One turning joint serves both wrists and the neck of our robot, so we need 36 of its spindles a year. Measure from the fixed housing's outer face; plus is inward.

Two 6805 bearings sit side by side from +2 to +16 mm, behind a lip of the housing with a 34 mm hole. A gear, 13 mm in bore, bears on the inner ring at +16 and takes three M3 screws on a 19 mm circle.

Outside, the hand or neck slips over the spindle after it has been pressed in. Its hub has a 36.3 mm bore, runs from -9 to -21, and has four radial M3 screws at -15, 90 degrees apart. A 4 mm pin must reach from the spindle into a stop slot in the housing's face, 4 mm deep, at 22.5 mm radius. It stands midway between two of the hub's screws, so that the hand or head turns equally far both ways.

Two 3 mm leads pass through the middle, with crimped contacts on. The hand bends the spindle with 1.4 N m; the drive can run into its stop with 4.5 N m.

Everything here is concentric, so I turn it from 6061-T6 and drill the screw holes in a jig.

With bearing centres 7 mm apart, 1.4 N m puts 1.4 / 0.007 = 200 N on each, which is small for a 6805. The 25.01 mm seat gives a light press fit. It ends at +15.7, so the gear's screws pull the gear against the inner ring and not against the spindle. A short pilot of 12.98 mm centres the gear; its wall is only 1 mm, but the screws carry the torque.

Outside, a 36 mm spigot takes the hub, with four M3 threads 7 mm deep. Behind it a 54 mm flange, 6 mm thick, gives the hub a face to stop on and holds the stop pin in a 3.98 mm hole. The pin sees 4.5 / 0.0225 = 200 N.

An 11 mm bore passes the leads, and flares to 13 mm where they leave.

The part in build123d (millimetres):

```python
"""Swivel spindle."""

import math
from functools import cache
from build123d import *

Z = Vector(0, 0, 1)
CUT = Mode.SUBTRACT
THREAD_PITCH = {2.5: 0.45, 3: 0.5, 4: 0.7, 5: 0.8, 6: 1, 8: 1.25}
BEARINGS = {6004: (20, 27, 42, 12), 6805: (25, 28.8, 37, 7)}  # bore, inner ring, outside, width
LEAD_IN = 0.5
RING_FIT = 0.01
DOWEL_SEAT = 3.98
SWIVEL_T = 16
SWIVEL_LIP = 2
SPINDLE_FLANGE, SPINDLE_BORE, SPINDLE_FACE, SPINDLE_BACK, GEAR_PCD, GEAR_BORE = 54, 11, -9, -3, 19, 13
SPIGOT_D = 36
SPIGOT_L = 12
SWIVEL_STOP = (22.5, 4.4, 4, 95)  # the stop pin's slot: radius, width, depth, degrees each way


def at_height(points, z):
    return [(x, y, z) for x, y in points]


def ring_of(d, count=4, start=45):
    """Points on a pitch circle."""
    return [(d / 2 * math.cos(a), d / 2 * math.sin(a)) for a in (math.radians(start + 360 * k / count) for k in range(count))]


def rods(points, way, d, length, mode=Mode.ADD):
    """Cylinders that start at the points and run along way."""
    with Locations(*[Plane(Vector(p), z_dir=way) for p in points]):
        Cylinder(d / 2, length, align=(Align.CENTER, Align.CENTER, Align.MIN), mode=mode)


def holes(points, way, d, depth):
    rods(points, way, d, depth, CUT)


def tapped(points, way, d, depth):
    """Blind tapped holes: the thread, three pitches of core hole, and the drill's point."""
    core, deep = d - THREAD_PITCH[d], depth + 3 * THREAD_PITCH[d]
    holes(points, way, d, depth)
    holes(points, way, core, deep)
    with Locations(*[Plane(Vector(p) + way * deep, z_dir=way) for p in points]):
        Cone(core / 2, 0, 0.3 * core, align=(Align.CENTER, Align.CENTER, Align.MIN), mode=CUT)


def outline(corners):
    """A face through corners in space; a fourth number rounds that corner."""
    face = Face(Wire.make_polygon([Vector(c[:3]) for c in corners]))
    for c in corners:
        if len(c) > 3:
            face = face.fillet_2d(c[3], [min(face.vertices(), key=lambda v: (Vector(v) - Vector(c[:3])).length)])
    return face


def turned(profile, mode=Mode.ADD):
    """A profile of (diameter, z), revolved about z."""
    revolve(outline([(d / 2, 0, z) for d, z in profile]), Axis.Z, mode=mode)


SPINDLE_TOP, SPIGOT_END, SOCKET_Z = SWIVEL_T - 0.3, SPINDLE_FACE - SPIGOT_L, SPINDLE_FACE - SPIGOT_L / 2
SOCKET_WAYS = [Vector(*way) for way in ring_of(2)]


def spindle_profile():
    seat, pilot, c = BEARINGS[6805][0] + RING_FIT, GEAR_BORE - 0.02, LEAD_IN
    return [(SPIGOT_D - 2 * c, SPIGOT_END), (SPIGOT_D, SPIGOT_END + c), (SPIGOT_D, SPINDLE_FACE), (SPINDLE_FLANGE, SPINDLE_FACE),
            (SPINDLE_FLANGE, SPINDLE_BACK), (28.5, SPINDLE_BACK), (28.5, SWIVEL_LIP), (seat, SWIVEL_LIP), (seat, SPINDLE_TOP - c), (seat - 2 * c, SPINDLE_TOP),
            (pilot, SPINDLE_TOP), (pilot, SWIVEL_T + 2.7), (pilot - 0.6, SWIVEL_T + 3)]


@cache
def make_swivel_spindle():
    profile = spindle_profile()
    with BuildPart() as p:
        turned([(SPINDLE_BORE, SPIGOT_END + 1), (SPINDLE_BORE + 2, SPIGOT_END), *profile, (SPINDLE_BORE, profile[-1][1])])
        holes([(-SWIVEL_STOP[0], 0, SPINDLE_FACE)], Z, DOWEL_SEAT, SPINDLE_BACK - SPINDLE_FACE)
        tapped(at_height(ring_of(GEAR_PCD, 3, 0), SPINDLE_TOP), -Z, 3, 8)
        for way in SOCKET_WAYS:
            tapped([way * SPIGOT_D / 2 + Z * SOCKET_Z], -way, 3, 7)
    return p.part


result = make_swivel_spindle()
```
